A 6.5 kg hard-cased battery, 250 × 130 mm underneath, rides in a metal tray in a small survey boat and needs a grippy, quiet bed that stays put when the pack is lifted out. The tray's floor is 252 × 132 mm between its walls, with 2 mm bend radii at their feet; measured from its centre it has an open window of 92 × 96 mm with 8 mm corners, and four screw heads, 9.5 mm across and 2.75 mm high, at x ±60 and y ±40 mm. The bay can be damp, the bed may weigh 100 g at most and lift the pack by up to 6 mm, and 200 are needed a year.

The pack must rest on something soft and never on a screw head. I take 4 mm EPDM sheet, which stands water and leaves 1.25 mm above the heads before it compresses. At 246 × 126 mm the mat stays 3 mm off the tray's walls, so it lies flat inside the bend radii. Holes of 12 mm clear the four heads.

The middle is cut out to match the tray's window, since rubber there would rest on nothing. Two more windows, 36 × 96 mm at x ±95, save about 30 g. What remains is some 14,900 mm², so the pack presses with 64 N / 14,900 mm² = 4 kPa, which hardly dents solid rubber. The borders are still 10 mm wide at the ends and 15 mm along the sides, enough to handle and glue as one piece. Everything is a flat outline, so one cut makes it.

The model, in CadQuery:

```python
"""Tray mat."""

import cadquery as cq

SIDES = (-1, 1)  # each side of the centre, in x and in y
BATTERY = (250, 130, 115)
MAT_T = 4
BEARER_X = 60
BEARER_PITCH = 80
BATTERY_SCREWS = [(i * BEARER_X, j * BEARER_PITCH / 2) for i in SIDES for j in SIDES]
STRAP_X = 95
CRADLE_WINDOW, MAT_WINDOW_W = (92, 96, 8), 36  # the window that tray and mat share, in x, y and corner radius; then the width in x of the mat's two others

windows = (
    cq.Workplane("XY")
    .rect(*CRADLE_WINDOW[:2])
    .pushPoints([(i * STRAP_X, 0) for i in SIDES])
    .rect(MAT_WINDOW_W, CRADLE_WINDOW[1])
    .extrude(MAT_T)
    .edges("|Z")
    .fillet(CRADLE_WINDOW[2])
)

mat = (
    cq.Workplane("XY")
    .box(BATTERY[0] - 4, BATTERY[1] - 4, MAT_T, centered=(True, True, False))
    .edges("|Z")
    .fillet(8)
    .faces(">Z")
    .workplane(origin=(0, 0, MAT_T))
    .pushPoints(BATTERY_SCREWS)
    .hole(12)
    .cut(windows)
)

result = mat
```
